Please close the rear of a robot's elbow housing. Datum: the point where the forearm's axis meets the sloping seam; u across, v up the seam, heights square to it.

The housing's upright section is a round of radius 81 about that axis, with straight flanks up to a flat top 97 above it, whose corners are R 14, centred 34 out. The seam leans 28° and so stretches all heights by 1.13. The cover should continue that outline. M5 threads sit at (±50, 74), (±66, -30) and (0, -79), under a gasket squeezed to 0.8.

A motor's round end, 44 across, stands out through the seam. Its highest edge is 31 above the cover's seat at v = 70, and leads need a few millimetres more. Welding spatter and dust outside; no load but knocks. It comes off for service. 300 a year.

Spatter and knocks rule out thin plastic, and the domed shape rules out a simple bent sheet. At this number a sand casting in A356 is right, cast seam up round one core, with the seam milled flat.

The rim follows the housing's outline and draws in as it rises, slowly at first and then faster, to 42 mm. That leaves the mould freely. Inside there are 37.5 mm, so the motor's edge has over 6 mm above it for leads. The wall is about 5.5 mm at the seam and 4.5 mm at the top.

Each screw has a boss inside, 16 mm across near the seam. Outside, a pocket 12 mm wide is milled down to 6 mm above the seam and runs out through the rim, so heads sit low and dirt can fall out. The holes are 5.5 mm. The cover is tumbled and painted.

The model, in CadQuery:

```python
"""Elbow cover. x is u and y is v; z = 0 is the cover's seat, on the gasket, 0.8 above the datum."""

import math
import cadquery as cq

STOCK = 3  # left on the faces of a casting that are machined
CLEARANCE = {3: 3.4, 4: 4.5, 5: 5.5, 6: 6.6, 8: 9, 10: 11, 16: 17.5}


def polar(radius, angle, centre=(0, 0)):
    return centre[0] + radius * math.cos(math.radians(angle)), centre[1] + radius * math.sin(math.radians(angle))


def slope(angle):
    return math.tan(math.radians(angle))


BARREL_R = 81
HUMP_HALF = 48
HUMP_Z = 97
HUMP_EDGE = 14
SEAM_LEAN = 28
SEAM_SCREWS = [(-50, 74), (50, 74), (-66, -30), (66, -30), (0, -79)]


def teardrop():
    """The right half of the housing's section, from the bottom up: the barrel, and a flank that rises to a flat top."""
    centre = (HUMP_HALF - HUMP_EDGE, HUMP_Z - HUMP_EDGE)
    angle = math.degrees(math.atan2(centre[1], centre[0]) - math.acos((BARREL_R - HUMP_EDGE) / math.hypot(*centre)))
    return (
        cq.Workplane("XY")
        .moveTo(0, -BARREL_R)
        .threePointArc(polar(BARREL_R, (angle - 90) / 2), polar(BARREL_R, angle))
        .lineTo(*polar(HUMP_EDGE, angle, centre))
        .threePointArc(polar(HUMP_EDGE, 45 + angle / 2, centre), polar(HUMP_EDGE, 90, centre))
        .lineTo(0, HUMP_Z)
        .wire()
        .val()
    )


COVER_WALL = 4.5
ELBOW_COVER_ROWS = [(-STOCK, -0.6), (0, 0), (14, 5), (27, 12), (36, 19), (40, 25), (42, 33)]  # height, and how far it is drawn in
SEAT_DEPTH = 6  # from the screws' seats down to the gasket
SCOOP_W, SCOOP_REACH = 12, 20
SCOOPS = list(zip(SEAM_SCREWS, (159, 21, 201, -21, -90)))  # the screws' pockets run out through the rim


def cover_loft(rows):
    right = [(p.x, p.y) for p in teardrop().positions([k / 32 for k in range(33)])]
    spots = right + [(-x, y) for x, y in right[31:0:-1]]
    middle, half = (HUMP_Z - BARREL_R) / 2, (HUMP_Z + BARREL_R) / 2 / math.cos(math.radians(SEAM_LEAN))
    stretch = 1 / math.cos(math.radians(SEAM_LEAN))
    rims = []
    for height, inset in rows:
        points = [
            cq.Vector(x * (1 - inset / BARREL_R), (middle + (y - middle) * (1 - inset / half)) * stretch, height)
            for x, y in spots
        ]
        rim = cq.Edge.makeSpline(points, periodic=True, parameters=list(range(65)))
        rims.append(cq.Wire.assembleEdges([rim]))
    return cq.Workplane(obj=cq.Solid.makeLoft(rims))


def elbow_cover_room():
    low, high = -STOCK - 2, 38
    boss = cq.Solid.makeCone(8, 8 + (high - low) * slope(1.5), high - low, cq.Vector(0, 0, low))
    bosses = (
        cq.Workplane("XY")
        .pushPoints([*SEAM_SCREWS, (0, SEAM_SCREWS[-1][1] - 5)])
        .eachpoint(lambda loc: boss.moved(loc))
    )
    room = cover_loft([(-STOCK - 1, COVER_WALL), (12, 9.5), (24, 15.5), (32, 22), (36, 28), (37.5, 35)])
    return room.cut(bosses)


cover = cover_loft(ELBOW_COVER_ROWS).cut(elbow_cover_room())

# the seat is machined flat
cover = cover.cut(cq.Workplane("XY").rect(300, 300).extrude(-10))

for screw, angle in SCOOPS:
    middle = polar(SCOOP_REACH / 2, angle, screw)
    cover = cover.cut(
        cq.Workplane("XY", origin=(*middle, SEAT_DEPTH))
        .slot2D(SCOOP_REACH + SCOOP_W, SCOOP_W, angle)
        .extrude(ELBOW_COVER_ROWS[-1][0])
    )

cover = cover.cut(cq.Workplane("XY").pushPoints(SEAM_SCREWS).circle(CLEARANCE[5] / 2).extrude(SEAT_DEPTH))

result = cover
```
